A thin spring leaf closes the outlet port of a vacuum pump stage. This part clamps the leaf and limits how far it opens.

- Datum: u = 0 above the shaft, on a flat deck.
- Leaf: 0.2 thick, 14 wide, from u = −20 to 32, on the deck.
- Port: 8 mm, centre u = −13. The leaf should lift about 2 mm there.
- Screws: two M4 × 8 at u = 17 and 26, through baffle, stop and leaf, with 6.5 of thread in the deck.
- A 1 mm sheet baffle lies on top from u = 9.5 outward; its roof is 24 above.
- Struck by the leaf 47 times a second, in oil at 80 °C.
- Two per pump, 10,000 a year.

The stop only has to be much stiffer than the leaf, and it lives in oil, so plain DC01 strip will do. At 1.5 mm it is 7.5 times as thick as the leaf and over 400 times as stiff for the same width. It is stamped, bent once and tumbled to take the edges off.

The flat runs from u = 32 to 8 and clamps the leaf evenly under both screws. From there the strip rises at 6°. Over the 21 mm to the port's centre that gives 21 × tan 6° = 2.2 mm of room.

The sloping part is 26 mm long and ends at about u = −18, just past the port's far edge, so it backs the leaf over the whole port. The bend begins about 1.5 mm clear of the baffle, which therefore sits on flat metal. The 4.3 mm holes locate the strip on the M4 screws.

CAD program (OpenSCAD, mm):

```openscad
// Valve stop. x is u; z = 0 is the top of the closed leaf, 0.2 above the deck.

$fn = 96;

CLOSE_M4 = 4.3;
VALVE_SCREWS = [17, 26];
LEAF_TO = 32;
LEAF_W = 14;
STOP_T = 1.5;
STOP_KNEE = 8;
STOP_L = 26;
STOP_ANGLE = 6;

eps = 0.01;

function arc(centre, r, angles) = [for (a = angles) centre + r * [cos(a), sin(a)]];

// A strip lying on z = 0 from x = end, bent up by an angle at the knee.
// r is the inside radius of the bend; length runs along the middle line from the knee.
module bent_strip(t, r, width, end, knee, length, angle) {
    centre = [knee + (r + t / 2) * tan(angle / 2), r + t];
    tip = [knee, t / 2] + length * [-cos(angle), sin(angle)];
    across = t / 2 * [sin(angle), cos(angle)];
    steps = 6;

    rotate([90, 0, 0])
        linear_extrude(width, center = true)
            polygon(concat(
                [[end, 0]],
                arc(centre, r + t, [for (i = [0:steps]) -90 - angle * i / steps]),
                [tip - across, tip + across],
                arc(centre, r, [for (i = [steps:-1:0]) -90 - angle * i / steps]),
                [[end, t]]
            ));
}

difference() {
    bent_strip(STOP_T, STOP_T, LEAF_W, LEAF_TO, STOP_KNEE, STOP_L, STOP_ANGLE);
    for (u = VALVE_SCREWS)
        translate([u, 0, -eps])
            cylinder(d = CLOSE_M4, h = STOP_T + 2 * eps);
}
```
